- Lies inside a robot's forearm, between belts and pulleys below and loose cables above.
- Datum: elbow axis, heights above the bed, forearm toward −x.
- Supports: four M3 pillars with tops at z 415, at (−45, ±27), (−4, 0) and (−221, 13).
- Below: pulleys up to z 413, reaching back to x 18. A plate lies at z 385.
- Above: cables 2.5 to 6 mm thick, lying still. They run back and drop to the motors' plugs at x 44 to 51. Plugs and air fittings hang down to z 417.4 between x −150 and −100.
- Sides: the cover leaves about 62 mm to each side at x 25, 67 at 0, 63 at −20, 45 at −80, 37 at −120 and 32 at −200. A round housing of radius 44 stands about x −275.
- Load: the cables' weight.
- 1,200 a year.

Cables must not sag into a running belt, nor touch the pulleys on their way down to the motors. One bent sheet does both.

I take 1.5 mm 5052 aluminium, cut by laser and bent once. It is stiff enough for a few cables on four pillars, and it bends without cracking. Lying at z 415, it clears the highest pulley by 2 mm, and its top clears the fittings above by 0.9 mm.

The outline narrows with the cover, from 65 mm to each side at the elbow axis to 27 at x −228, about 1 mm inside the cover where that is tightest. From x −20 to the front, that leaves little gap at the edge for a cable to slip through. Beside the elbow axis, though, the cover swells to 67, and an edge that stays at 60 leaves a gap of 7 mm, through which a thin cable can drop to the pulleys. So from x −30 to the bend the edge follows an arc of 65 mm radius about the elbow axis, in short straights. That keeps the gap to about 2 mm, less than the thinnest cable. The arc comes down to 61 at the bend, and the skirt is 61 to each side too, since the cover leaves only 62 there.

At x 25.5 the sheet turns down into a skirt that ends at z 390, between the pulleys and the falling leads. The cables leave over this bend, whose outer radius of 3 mm gives them no edge to rub on.

The model, in build123d:

```python
"""Belt guard."""

from build123d import *

FOREARM = 275
CLEAR = {3: 3.4, 4: 4.5, 5: 5.5, 6: 6.6, 8: 9}


def both_sides(*points):
    return [(x, side * y) for x, y in points for side in ((-1, 1) if y else (1,))]


GUARD_Z, GUARD_T, GUARD_END, GUARD_SKIRT = 415, 1.5, 25.5, 390  # the harness lies on this sheet, which follows the cover and shuts off belts and pulleys
GUARD = [(-228, 27), (-200, 31), (-160, 32), (-120, 36), (-80, 43.5), (-30, 57.6), (-20, 61.8), (-10, 64.2), (0, 65), (10, 64.2), (22, 61)]  # half its outline; from x = -30 on, its corners lie on an arc of radius 65 about the elbow axis, close to the cover
GUARD_PILLARS, GUARD_NOSE_PILLAR = both_sides((-45, 27), (-4, 0)), (54, 13)  # x and y from the elbow axis, and from the round housing's axis at x = -275
GUARD_SCREWS = [*GUARD_PILLARS, (GUARD_NOSE_PILLAR[0] - FOREARM, GUARD_NOSE_PILLAR[1])]


def guard_plan(end):
    """The guard's outline and holes, as far as x = end."""
    half = [*GUARD, (end, GUARD[-1][1])]
    with BuildSketch() as plan:
        Polygon(*[(x, -y) for x, y in half], *half[::-1], align=None)
        fillet(plan.vertices().group_by(Axis.X)[0], 4)
        with Locations(*GUARD_SCREWS):
            Circle(CLEAR[3] / 2, mode=Mode.SUBTRACT)
    return plan.sketch


top, bend = GUARD_Z + GUARD_T, GUARD_END - 2 * GUARD_T
with BuildPart() as guard:
    with BuildSketch(Plane.XY.offset(GUARD_Z)):
        add(guard_plan(bend))
    extrude(amount=GUARD_T)
    with BuildSketch(Plane.XZ):  # the skirt between the motors' leads and their pulleys
        with BuildLine():
            RadiusArc((bend, top), (GUARD_END, top - 2 * GUARD_T), 2 * GUARD_T)
            Polyline((GUARD_END, top - 2 * GUARD_T), (GUARD_END, GUARD_SKIRT), (GUARD_END - GUARD_T, GUARD_SKIRT), (GUARD_END - GUARD_T, top - 2 * GUARD_T))
            RadiusArc((bend, GUARD_Z), (GUARD_END - GUARD_T, top - 2 * GUARD_T), GUARD_T)
            Line((bend, GUARD_Z), (bend, top))
        make_face()
    extrude(amount=GUARD[-1][1], both=True)

result = guard.part
```
